Small driving wheels for a toy that glides on smooth floors: four to a toy, 800,000 a year.

Measure from the middle of the foot. The steel axle is 2.0 mm thick, ends 12.5 mm out, and is knurled at its end. The gearbox's side is 8.85 mm out and the wheel must not rub on it. The axle can slide 0.2 mm to the robot's right before its collar stops it; to the left, the gearbox has no stop for it. The shoe's opening ends 14.3 mm out.

A soft tyre, 20 mm outside and 3 mm wide, is stretched over the wheel. Its free bore is 15.04 mm, and it should be stretched by about 6%. It must not walk off when the robot turns on the spot.

A child pressing on the robot's head puts about 15 N on each wheel. If one wheel is held, the motor can put 120 mN·m into its seat on the axle. The wheel is pushed on last, by hand press, with no gauge.

With no gauge at the press, the wheel must find its own place. Its bore is blind and 3.2 mm deep, so it stops on the axle's end with its inner face 9.3 mm out, 0.45 mm clear of the gearbox while the axle is centred.

To the left, the axle would slide until a wheel rubs: after 0.4 mm, the left-hand one of each foot meets the edge of the shoe's opening. So the gearbox's designer is asked for a post inside the cover, 3 mm thick and 5 mm below the axle, that ends 0.2 mm from the axle's gear. Then 0.45 - 0.2 = 0.25 mm stays free at either end of the play. A bore 3.4 mm deep would leave only 0.25 - 0.2 = 0.05 mm, and without the post the right-hand wheel would rub on the gearbox after 0.25 mm.

- The bore is 1.95 mm, 0.05 mm tight on the knurl. Less its 0.3 mm lead-in and the axle's 0.2 mm chamfer, it grips over 2.7 mm. A held wheel puts 120 / 1 = 120 N on its wall, or 120 / (π x 2 x 2.7) = 7.1 MPa in shear.
- The tyre lies on a 16 mm rim in a groove 3 mm wide. Flanges 0.6 to 0.8 mm high keep it on when the foot is dragged sideways in a turn.
- At 4.6 mm wide, the wheel ends 0.4 mm inside the shoe's opening, and still 0.2 mm inside at the end of the axle's play.
- Web and rim are 1.3 mm thick, so it cools evenly and stays round.

It is moulded in acetal, and two slides form the groove. The gate lies in a dish 0.6 mm deep in the inner face. Without the dish, its mark could bridge the 0.25 mm and scrape.

The part in build123d (millimetres):

```python
"""Wheel. Z = 0 is its inner face, 9.3 out from the middle of the foot, and Z points outward. The tyre lies between two flanges. The bore is blind, so the wheel stops on the axle's end, 0.45 clear of the gearbox while the axle is centred: 0.2 for the axle's play, and 0.25 to stay free. A dish in the inner face takes the gate's vestige."""

from build123d import *

RIB = 1.3
RIM_D = 16
WHEEL_X = 9.3
WHEEL_W = 4.6
TYRE_W = 3
WHEEL_DISH = (1.9, 6.5, 0.6)  # in the inner face, for the gate's vestige: from radius, to radius, depth
AXLE_D = 2
AXLE_L = 25
KNURL_FIT = 0.05


def polygon(points, radius=0):
    with BuildSketch() as result:
        with BuildLine():
            turning = sum(a[0] * b[1] - b[0] * a[1] for a, b in zip(points, [*points[1:], points[0]]))
            Polyline(*points[::1 if turning > 0 else -1], close=True)
        make_face()
        if radius:
            fillet(result.vertices(), radius)
    return result.sketch


def turned(profile, axis=Axis.Z):
    """A body of revolution from (radius, height) points."""
    with BuildPart() as body:
        with BuildSketch(Plane.XZ):
            add(polygon(profile))
        revolve(axis=axis)
    return body.part


bore, rim, flange, depth = (AXLE_D - KNURL_FIT) / 2, RIM_D / 2, (WHEEL_W - TYRE_W) / 2, AXLE_L / 2 - WHEEL_X
inner, outer, sunk = WHEEL_DISH
dish, web = ((inner, 0), (inner + 0.3, sunk), (outer - 0.3, sunk), (outer, 0)), sunk + RIB

result = turned(((bore + 0.3, 0), *dish, (rim + 0.8, 0), (rim + 0.8, flange), (rim, flange), (rim, WHEEL_W - flange), (rim + 0.6, WHEEL_W - flange), (rim + 0.6, WHEEL_W - 0.5), (rim + 0.1, WHEEL_W),
               (rim - RIB, WHEEL_W), (rim - RIB - 0.1, web), (2.6, web), (2.5, WHEEL_W), (0, WHEEL_W), (0, depth), (bore, depth), (bore, 0.3)))
```
